An underwater thruster needs an outer ring that holds its motor, its inner duct liner and the vehicle's frame together. Make 1,200 a year.

Datum: propeller axis and inlet plane, distances aft in mm.

- The liner is bonded in. Its outside narrows from radius 46.3 at 2 to 44 at 4.3, then tapers to 42.4 at 38; its rim covers the first 2 mm.
- The motor carrier has four feet, 90° apart and 7 wide, reaching radius 44.5 and ending at 11. A countersunk 2.2 mm screw enters each from outside at 6.
- Four tail vanes stand midway between the feet, with tips at radius 42.2 and 4 wide. They slide in from the outlet to between 33 and 42.
- The frame is a flat face 49.5 from the axis, in line with one foot. Four M3 screws in a 19 mm diamond, centred at 27, reach 4.5 mm past it.
- Thrust: 45 N either way.
- On the other sides, stay within 52 of the axis.
- Fresh and salt water.

At 1,200 a year with this many details, moulding pays. Polycarbonate is tough and takes threaded inserts.

The ring is about 43 mm long, with a tapered seat 0.12 mm larger in radius than the liner for the adhesive. Four grooves, open to the outlet, receive the vanes. Three flats 12 mm wide give the carrier's screws a square seat; the fourth screw sits in the pad.

The pad is 40 x 30 mm. Solid, it would shrink and sink, so it is cored 4.3 mm deep between 1.6 mm ribs and 10 mm bosses. The bosses take M3 inserts, in holes that run through to the liner's seat.

Thrust tips the pad with 45 x 49.5 = 2.2 N m. Over the 19 mm between screws that is under 120 N on an insert. At 48.6 mm, the flats stay inside the 52 mm limit.

The part in FreeCAD (millimetres):

```python
"""Nozzle. z = 0 is the inlet plane and aft is -z; the pad faces +x."""

import math
import FreeCAD as App
import Part
from FreeCAD import Vector

DRAFT = 0.6
MOULD_PLAY = 0.2
BOND_GAP = 0.12
NOZZLE_R, NOZZLE_LENGTH, NOZZLE_WAIST_R, THROAT_R, EXIT_R = 48.5, 45, 46, 39, 43.5
RIM_Z, SEAM_Z, BAND_Z, THROAT_Z = -2, -2.15, -9, -19
LINER_SEAT = [(46.3, RIM_Z), (44, -4.3), (42.4, -38)]  # the duct is too thick to mould whole: a liner is bonded into it
PAD_X, PAD_Z, PAD_PITCH, PAD_WIDTH, PAD_LENGTH = 49.5, -27, 19, 30, 40  # four M3 in a 19 mm diamond
PAD_RIM, PAD_BOSS_D, PAD_RIB, POCKET_CORNER_R = 3.5, 10, 1.6, 0.6
INSERT_D = 4
INSERT_HOLE = 9
POCKET_DEPTH = 4.3
SCREW_BOSS_X, SCREW_BOSS_WIDTH, SCREW_BOSS_Z, EXIT_SEAM_Z, EXIT_STEP = 48.6, 12, -14, -41, 0.3
ARMS = 4
ARM_SCREW_Z = -6
ARM_SCREW_R = 48.3
FOOT_R = 44.5
FOOT_WIDTH = 7
FOOT_END_Z = -11
ST22_HEAD = 4.4
ST22_CLEAR = 2.4
VANE_FRONT_Z = -33
VANE_R = 42.2
VANE_FOOT_WIDTH = 4

ORIGIN, X_DIR, Z_DIR = Vector(0, 0, 0), Vector(1, 0, 0), Vector(0, 0, 1)


def polygon(points):
    """A flat face from its corners."""
    return Part.Face(Part.makePolygon([*points, points[0]]))


def mirrored(points):
    """A closed outline from its right half."""
    return [*points, *[(-x, y) for x, y in reversed(points)]]


def lean(height, angle=DRAFT):
    """How far a drafted wall leans over its height."""
    return abs(height) * math.tan(math.radians(angle))


def drafted_block(x0, x1, width, widest_z, end_z, angle=DRAFT):
    """A block from x0 to x1 whose sides lean in from widest_z toward its end; a negative angle leans them out."""
    levels = [(z, lean(z - widest_z, angle)) for z in sorted((widest_z, end_z))]
    outline = [(x1 - inset, z) for z, inset in levels] + [(x0 + inset, z) for z, inset in reversed(levels)]
    side = polygon([Vector(x, -width, z) for x, z in outline]).extrude(Vector(0, 2 * width, 0))
    outline = mirrored([(width / 2 - inset, z) for z, inset in levels])
    front = polygon([Vector(x0 - width, y, z) for y, z in outline]).extrude(Vector(x1 - x0 + 2 * width, 0, 0))
    return side.common(front)


def polar(radius, angle):
    return radius * math.cos(math.radians(angle)), radius * math.sin(math.radians(angle))


def diamond(x, y):
    """The four screws of a thruster's pad."""
    return [(x + u, y + v) for u, v in (polar(PAD_PITCH / 2, 90 * k) for k in range(4))]


def around(shape, count, start=0):
    """Copies of a shape about Z, a quarter turn apart."""
    return [shape.rotated(ORIGIN, Z_DIR, start + k * 360 / ARMS) for k in range(count)]


PAD_HOLES = diamond(0, PAD_Z)
INTO_PAD = App.Placement(Vector(PAD_X, 0, 0), App.Rotation(Vector(0, -1, 0), Vector(0, 0, 1), Vector(-1, 0, 0), "ZXY"))


def shell():
    """The rim, the waist and the flared exit."""
    band_r = NOZZLE_R - lean(RIM_Z - BAND_Z)
    flare, end = Vector(THROAT_R + lean(11), 0, THROAT_Z - 11), Vector(EXIT_R, 0, -NOZZLE_LENGTH)
    chord = end - flare
    sagitta = 30 - math.sqrt(30**2 - (chord.Length / 2) ** 2)
    middle = (flare + end) * 0.5 + Vector(chord.z, 0, -chord.x).normalize() * sagitta
    seam = NOZZLE_WAIST_R - lean(THROAT_Z - EXIT_SEAM_Z)
    outside = Part.makePolygon([
        end,
        Vector(NOZZLE_WAIST_R - 1, 0, -NOZZLE_LENGTH),
        Vector(seam - EXIT_STEP - lean(3), 0, 1 - NOZZLE_LENGTH),
        Vector(seam - EXIT_STEP, 0, EXIT_SEAM_Z),
        Vector(seam, 0, EXIT_SEAM_Z),
        Vector(NOZZLE_WAIST_R, 0, THROAT_Z),
        Vector(band_r, 0, BAND_Z),
        Vector(flare.x, 0, BAND_Z),
        flare,
    ])
    section = Part.Face(Part.Wire([Part.Arc(flare, middle, end).toShape(), *outside.Edges]))
    waist = section.revolve(ORIGIN, Z_DIR, 360)
    rim = Part.makeCone(band_r, NOZZLE_R - lean(RIM_Z - SEAM_Z), SEAM_Z - BAND_Z, Vector(0, 0, BAND_Z))
    return [waist, rim.rotated(ORIGIN, Z_DIR, 90)]  # the rim's seam edge lies under a screw's boss


def liner_room(gap=0):
    """What belongs to the liner: the inlet's rim and all inside the tapered seat."""
    end_r, end_z = LINER_SEAT[-1]
    points = [(0, 1), (PAD_X, 1), (PAD_X, RIM_Z), *[(r + gap, z) for r, z in LINER_SEAT[:-1]], (end_r + gap, end_z - gap), (0, end_z - gap)]
    return polygon([Vector(r, 0, z) for r, z in points]).revolve(ORIGIN, Z_DIR, 360)


def grooves(groove_r):
    """Pockets for the motor base's feet open to the inlet, grooves for the tail cone's vanes to the exit."""
    foot = drafted_block(THROAT_R - 3, FOOT_R - lean(ARM_SCREW_Z - FOOT_END_Z), FOOT_WIDTH + MOULD_PLAY, FOOT_END_Z, 1, angle=-DRAFT)
    vane = drafted_block(THROAT_R - 3, groove_r, VANE_FOOT_WIDTH + MOULD_PLAY, VANE_FRONT_Z, -NOZZLE_LENGTH - 1, angle=-DRAFT)
    return around(foot, ARMS) + around(vane, ARMS, 45)


def arm_screw_hole():
    """The countersunk hole for an arm's screw, along +x."""
    sink = ARM_SCREW_R - (ST22_HEAD - ST22_CLEAR) / 2
    points = [(FOOT_R - 1, 0), (PAD_X, 0), (PAD_X, ST22_HEAD / 2), (ARM_SCREW_R, ST22_HEAD / 2), (sink, ST22_CLEAR / 2), (FOOT_R - 1, ST22_CLEAR / 2)]
    return polygon([Vector(x, y, ARM_SCREW_Z) for x, y in points]).revolve(Vector(0, 0, ARM_SCREW_Z), X_DIR, 360)


def screw_boss():
    """The flat round an arm's screw, along +x; it runs out into the waist."""
    points = [
        (THROAT_R, SEAM_Z),
        (SCREW_BOSS_X, SEAM_Z),
        (SCREW_BOSS_X - lean(SEAM_Z - SCREW_BOSS_Z), SCREW_BOSS_Z),
        (NOZZLE_WAIST_R - 1, THROAT_Z - 2),
        (THROAT_R, THROAT_Z - 2),
    ]
    boss = polygon([Vector(x, -SCREW_BOSS_WIDTH, z) for x, z in points]).extrude(Vector(0, 2 * SCREW_BOSS_WIDTH, 0))
    return boss.common(drafted_block(0, PAD_X + 1, SCREW_BOSS_WIDTH, SEAM_Z, -NOZZLE_LENGTH))


def slot(length, width, z=0):
    """The pad's outline; z runs into the pad."""
    r = width / 2
    top = -NOZZLE_LENGTH / 2 + length / 2 - r
    bottom = -NOZZLE_LENGTH / 2 - length / 2 + r
    return Part.Wire([
        Part.Arc(Vector(r, top, z), Vector(0, top + r, z), Vector(-r, top, z)).toShape(),
        Part.makeLine(Vector(-r, top, z), Vector(-r, bottom, z)),
        Part.Arc(Vector(-r, bottom, z), Vector(0, bottom - r, z), Vector(r, bottom, z)).toShape(),
        Part.makeLine(Vector(r, bottom, z), Vector(r, top, z)),
    ])


def disc(radius, x, y):
    return Part.Face(Part.Wire(Part.makeCircle(radius, Vector(x, y, 0))))


def pad():
    """The thruster's pad, widening toward the duct."""
    depth = 10
    spread = 2 * lean(depth, 2)
    block = Part.makeLoft([slot(PAD_LENGTH, PAD_WIDTH), slot(PAD_LENGTH + spread, PAD_WIDTH + spread, depth)], True, True)
    return block.transformed(INTO_PAD.toMatrix())


def pad_pockets():
    """Four cored pockets between the screws' bosses and two crossed ribs; z runs into the pad."""
    # the cores are drawn smaller by the corner radius, then grown by it to round their corners
    r = POCKET_CORNER_R
    rib = PAD_RIB + 2 * r
    area = Part.Face(slot(PAD_LENGTH - 2 * (PAD_RIM + r), PAD_WIDTH - 2 * (PAD_RIM + r)))
    bosses = [disc(PAD_BOSS_D / 2 + r, x, y).rotated(Vector(x, y, 0), Z_DIR, 90 * k) for k, (x, y) in enumerate(PAD_HOLES)]
    cores = area.cut([
        *bosses,
        disc(PAD_BOSS_D / 2 + 2 + r, 0, ARM_SCREW_Z),
        Part.makePlane(rib, 2 * PAD_LENGTH, Vector(-rib / 2, PAD_Z - PAD_LENGTH, 0)),
        Part.makePlane(PAD_WIDTH, rib, Vector(-PAD_WIDTH / 2, PAD_Z - rib / 2, 0)),
    ])
    pockets = []
    for core in cores.Faces:
        mouth = core.makeOffset2D(r).Wires[0]
        floor = core.makeOffset2D(r - lean(POCKET_DEPTH, 2)).Wires[0].translated(Vector(0, 0, POCKET_DEPTH))
        pockets.append(Part.makeLoft([mouth, floor], True, True).transformed(INTO_PAD.toMatrix()))
    return pockets


bore = Part.makeCylinder(NOZZLE_WAIST_R - 1, 2 * NOZZLE_LENGTH, Vector(0, 0, -1.5 * NOZZLE_LENGTH))
nozzle = pad().cut(bore)
nozzle = nozzle.multiFuse([*shell(), *around(screw_boss(), ARMS - 1, 360 / ARMS)]).removeSplitter()
nozzle = nozzle.cut(liner_room(BOND_GAP))
for groove in grooves(VANE_R):
    nozzle = nozzle.cut(groove)
for hole in around(arm_screw_hole(), ARMS):
    nozzle = nozzle.cut(hole)
for y, z in PAD_HOLES:
    nozzle = nozzle.cut(Part.makeCylinder(INSERT_D / 2, INSERT_HOLE, Vector(PAD_X, y, z), Vector(-1, 0, 0)))
for pocket in pad_pockets():
    nozzle = nozzle.cut(pocket)

result = nozzle
Part.show(result)
```
